- One of two identical filler layers in a bonded quarter-ring panel. It keeps the panel's 0.61 mm metal skins apart, so that a light ring resists bending.
- Datum: the ring's centre, with x and y through the ends of the quarter. The skins run from 400 to 440 mm radius and stop at x = 56.5 and y = 56.5 mm.
- The panel is 11.23 mm thick over three skins, two of these layers and four 0.1 mm glue lines.
- Sleeves of 6.35 mm diameter pass through at (65.5, 403), (85.5, 403), (65.5, 423) and (85.5, 423), and at the same points with x and y exchanged.
- Shear across the panel: about 20 N.
- The second layer lies turned over on the first.
- The ring is turned by small propellers, so mass counts.
- 80 a year, indoors.

After skins and glue, 9.0 mm of the panel remains, so each layer is 4.5 mm thick. Rigid PVC foam of 130 kg/m³ fills it at 0.6 kg/m²; solid aluminium would weigh 12 kg/m². The 20 N shear over 40 mm of width and 9 mm of foam is under 0.1 MPa.

The outline follows the skins, and a router cuts it flat from sheet without a mould. Eight 6.6 mm holes leave 0.125 mm round each sleeve for epoxy and line the layers up as they are stacked.

Half-round notches from 1.5 mm holes mark the ends of the foam's scored cuts, sixteen along each curved edge at 4° spacing. They sit a quarter pitch off the arc's middle. A core that is turned over therefore has its cuts midway between those of its neighbour, and no weak line runs through both.

The model, in build123d:

```python
"""Middle arc core."""

import math
from build123d import *

SIDES = (1, -1)
CORE = 4.5
SLEEVE_HOLE = 6.6
SCORE_D = 1.5
SCORE_ANGLE = 4
ARC_W, ARC_END = 40, 56.5
MIDDLE_R = 440
MIDDLE_AT = 413
HAT_BOLTS, HAT_BOLTS_AT = 20, 75.5
HAT_HOLES = [(s * HAT_BOLTS_AT + i * HAT_BOLTS / 2, j * HAT_BOLTS / 2) for s in SIDES for i in SIDES for j in SIDES]


def turned(x, y, angle):
    """The point (x, y) turned about the origin."""
    c, s = math.cos(math.radians(angle)), math.sin(math.radians(angle))
    return x * c - y * s, x * s + y * c


def arc_holes(hat_at):
    end = [(x, hat_at + y) for x, y in HAT_HOLES if x > 0]
    return end + [(y, x) for x, y in end]


def arc_scores(radius):
    """A quarter pitch off the arc's middle, so that a core which is turned over breaks joint with the other."""
    return [turned(r, 0, 45 + (k + 0.25) * SCORE_ANGLE) for r in (radius, radius - ARC_W) for k in range(-8, 8)]


radius = MIDDLE_R
hat_at = MIDDLE_AT
thickness = CORE
scores = arc_scores(MIDDLE_R)

with BuildPart() as layer:
    with BuildSketch():
        Circle(radius)
        Circle(radius - ARC_W, mode=Mode.SUBTRACT)
        with Locations((ARC_END, ARC_END)):
            Rectangle(radius, radius, align=Align.MIN, mode=Mode.INTERSECT)
        with Locations(*arc_holes(hat_at)):
            Circle(SLEEVE_HOLE / 2, mode=Mode.SUBTRACT)
    extrude(amount=thickness)
    if scores:
        with Locations(*scores):
            Hole(SCORE_D / 2)

result = layer.part
```
